- Turns a lead screw nut's motion into a push on a rod, and keeps the nut from turning.
- Datum: screw axis, and the nut flange's bearing face.
- Nut: flange 22 mm, body 10.2 mm, which reaches 10 mm back from the face; four 3.5 mm holes on a 16 mm circle.
- Rod: M2 end with two nuts, parallel to the screw, 25 mm above the axis.
- A corner runs along the whole travel: floor 25 mm below the axis, wall 15.5 mm to one side.
- Switch levers stand 3 mm out of the wall, 20 mm below the axis. Passing in either direction must press them almost flush with it.
- Windows in the wall span 16.7 to 23.3 mm below the axis.
- Fixed feet in the corner, 5 mm of flat face, stop it at both ends.
- Loads: 104 N at the rod; about 166 N on a foot.
- One a year.

Everything hangs on bending, up to the rod and down to the stops. I print the piece solid in PETG, flat on its flange face, so the layers run along both arms.

It is a 23 mm disc, 6.6 mm thick, clamped to the flange by four M3 screws. The horn is about 11 mm wide where it leaves the flange: 104 × 14 / 70 mm³ = 21 MPa, roughly half of what I expect PETG to stand. It narrows toward the eye, where the moment ends.

The leg takes the whole thrust at a stop, so its flanks run tangentially out of the disc without a notch. That leaves 3.9 mm of plastic outside the lower flange screw.

The shoe at its foot has 0.2 mm of play to floor and wall. At 9.5 mm high it reaches past the windows above and below. Ramps 5 mm long and 3 mm deep at both ends ease the levers in.

The model, in OpenSCAD:

```openscad
// Carrier. A disc on the nut, with a horn for the push rod. z = 0 bears on the flange, y is up and +x faces the wall.

$fn = 96;
eps = 0.01;

EDGE = 0.3;  // chamfer at the bore's mouth
M3_CLEAR = 3.4;
M2_CLEAR = 2.4;
BASE_T = 2;
WALL_Y = 15.5;  // from the screw's axis to the wall
AXIS_Z = 27;
BRACKET_DROP = AXIS_Z - BASE_T;
PUSH_FIT = 0.3;  // play of a metal piece in a print
NUT_BODY_D = 10.2;
NUT_CIRCLE = 16;
NUT_HOLES = 4;
CARRIER_D = 23;
CARRIER_T = 6.6;
HORN_H = 33;
HORN_ROOT_W = 14;
HORN_TIP_W = 5;
HORN_EDGE_R = 2.2;
EYE_H = 25;  // the rod's M2 end sits in the eye between two nuts
SHOE_W = 5.5;
SHOE_H = 9.5;
SHOE_L = 13;
SHOE_PLAY = 0.2;
RAMP_L = 5;
RAMP_H = 3;

side = WALL_Y - SHOE_PLAY;
sole = SHOE_PLAY - BRACKET_DROP;
inner = [side - SHOE_W, sole];
outer = [side, sole + SHOE_H / 2];
bore = (NUT_BODY_D + PUSH_FIT) / 2;

// A disc as thick as the carrier, with both rims rounded
module horn_corner() {
    flat = HORN_TIP_W / 2 - HORN_EDGE_R;
    rotate_extrude()
        polygon(concat(
            [[0, -CARRIER_T]],
            [for (a = [-90:3.75:0]) [flat + HORN_EDGE_R * cos(a), HORN_EDGE_R - CARRIER_T + HORN_EDGE_R * sin(a)]],
            [for (a = [0:3.75:90]) [flat + HORN_EDGE_R * cos(a), -HORN_EDGE_R + HORN_EDGE_R * sin(a)]],
            [[0, 0]]
        ));
}

module horn() {
    r = HORN_TIP_W / 2;
    flank = atan((HORN_ROOT_W - HORN_TIP_W) / 2 / HORN_H);
    root_x = HORN_ROOT_W / 2 - r / cos(flank);
    tip_x = root_x - (HORN_H - r) * tan(flank);
    hull()
        for (way = [-1, 1]) {
            translate([way * root_x, 0, 0]) horn_corner();
            translate([way * tip_x, HORN_H - r, 0]) horn_corner();
        }
}

// Extrudes an (x, z) profile upwards from the given y
module extrude_up(y, height) {
    translate([0, y + height, 0])
        rotate([90, 0, 0])
            linear_extrude(height) children();
}

module hole(d) {
    translate([0, 0, -CARRIER_T - eps])
        cylinder(d = d, h = CARRIER_T + 2 * eps);
}

difference() {
    union() {
        horn();

        // The leg takes the drive's whole thrust at the end stops, so its flanks run into the disc without a notch
        translate([0, 0, -CARRIER_T])
            linear_extrude(CARRIER_T)
                hull() {
                    circle(d = CARRIER_D);
                    polygon([[0, 0], inner, outer]);
                }

        // shoe with a ramp for each switch lever
        extrude_up(sole, SHOE_H)
            polygon([
                [side - SHOE_W, 0], [side - SHOE_W, -SHOE_L], [side - RAMP_H, -SHOE_L],
                [side, RAMP_L - SHOE_L], [side, 0]
            ]);
    }

    // upper ramp, through shoe and leg
    extrude_up(sole - eps, BRACKET_DROP + eps)
        polygon([
            [side - RAMP_H * (1 + eps), RAMP_L * eps],
            [side + RAMP_H * eps, -RAMP_L * (1 + eps)],
            [side + RAMP_H * eps, RAMP_L * eps]
        ]);

    rotate_extrude()
        polygon([
            [0, eps], [bore + EDGE + eps, eps], [bore, -EDGE],
            [bore, -CARRIER_T - eps], [0, -CARRIER_T - eps]
        ]);

    for (i = [0:NUT_HOLES - 1])
        rotate([0, 0, i * 360 / NUT_HOLES])
            translate([NUT_CIRCLE / 2, 0, 0]) hole(M3_CLEAR);

    translate([0, EYE_H, 0]) hole(M2_CLEAR);
}
```
